We need a seal under the battery socket of a cargo drone. The socket stands on a crossbeam, and rain running off the battery collects round its foot. None of it may get down to the live terminals below.

The socket's flat base is 73 × 34 mm with 4 mm corner radii. Below it a neck of 62 × 26 mm goes down through an opening of 64 × 27.4 mm, with 3 mm radii, in the beam's web. All of these are centred on one axis. The socket is screwed down on its own stops, which leave 2.1 mm between its base and the web. The joint doesn't move, and is opened only for repair. We need 4,000 a year.

The gap is fixed at 2.1 mm by the socket's stops, so the seal has to be soft enough not to lift the socket. I take closed-cell foam 3 mm thick. Squeezed to 2.1 mm it loses 30% of its height, which presses it onto both faces and takes up unevenness in the web.

The outline follows the socket's base and the window follows the beam's opening. That uses all the land there is: 4.5 mm at the ends and 3.3 mm along the sides. The window leaves the neck 1 mm free at each end and 0.7 mm at each side, so the foam isn't dragged down as the socket goes in.

Both edges are plain cuts through a flat sheet, so a steel-rule die makes the piece in one stroke. Self-adhesive sheet holds it on the web while the socket is lowered.

The model, in OpenSCAD:

```openscad
// Socket gasket.

$fn = 96;

SOCKET_BASE = [73, 34];
SOCKET_WAY = [64, 27.4];
SOCKET_GASKET_T = 3;
eps = 0.01;

module plate(size, radius) {
    offset(r = radius)
        square([size[0] - 2 * radius, size[1] - 2 * radius], center = true);
}

module socket_gasket() {
    difference() {
        linear_extrude(SOCKET_GASKET_T)
            plate(SOCKET_BASE, 4);
        translate([0, 0, -eps])
            linear_extrude(SOCKET_GASKET_T + 2 * eps)
                plate(SOCKET_WAY, 3);
    }
}

socket_gasket();
```
